A soft silicone socket on the wearer's palm has to be screwed to the rigid shell of a prosthetic hand. Design the threaded piece that is cured into the socket at each screw. Take the outside of the socket's wall as datum: the piece stands on it, inside a silicone boss 19 mm across. The shell's inner face bears on it 4 mm above the wall, and the head of an M4 × 6 button screw bears at 6.2 mm. Four of them share the hand's 196 N, so count on 49 N of pull each. They must not turn when the screw is tightened, and the wearer's skin is just below, so the underside has to be smooth. Sweat gets everywhere. With a fifth one for the cable housing, that makes 1,500 a year.

Silicone bonds poorly to steel, so the piece has to be held by its shape. A thin flange, 15 mm across and 0.7 mm thick, spreads the pull. Less its holes and the post it has 114 mm² under silicone, and 49 N on that is 0.43 MPa. Six 2.5 mm holes on a 5.3 mm radius let the silicone run through and join above and below, which keeps the flange from turning with the screw. The flange is flat underneath and still leaves 2 mm of silicone at each side of the boss.

In the middle stands a 6.5 mm post, 4 mm high, so the shell clamps on metal and doesn't squeeze the silicone. It is tapped M4 right through; the screw reaches down to 0.2 mm above the wall and has 3.8 mm of thread.

The material is 316 stainless, for the sweat. The piece is turned and tapped, its flange drilled in a jig, then tumbled and passivated.

The part in CadQuery (millimetres):

```python
"""Anchor. Tapped M4; the silicone runs through the holes in its flange, so that it neither turns nor pulls out."""

import math
import cadquery as cq

ANCHOR_D, ANCHOR_FLANGE_D, ANCHOR_FLANGE_T, ANCHOR_L = 6.5, 15, 0.7, 4  # it stands on the outside of the socket's wall
ANCHOR_HOLE, ANCHOR_HOLES = 2.5, [(5.3, 60 * k) for k in range(6)]


def polar(r, degrees):
    return r * math.cos(math.radians(degrees)), r * math.sin(math.radians(degrees))


ANCHOR = [(2, 0), (ANCHOR_FLANGE_D / 2, 0), (ANCHOR_FLANGE_D / 2, ANCHOR_FLANGE_T), (ANCHOR_D / 2, ANCHOR_FLANGE_T), (ANCHOR_D / 2, ANCHOR_L), (2, ANCHOR_L)]

anchor = cq.Workplane("XZ").polyline(ANCHOR).close().revolve(360, (0, 0, 0), (0, 1, 0))
holes = (
    cq.Workplane("XY")
    .pushPoints([polar(*at) for at in ANCHOR_HOLES])
    .circle(ANCHOR_HOLE / 2)
    .extrude(ANCHOR_FLANGE_T)
)

result = anchor.cut(holes)
```
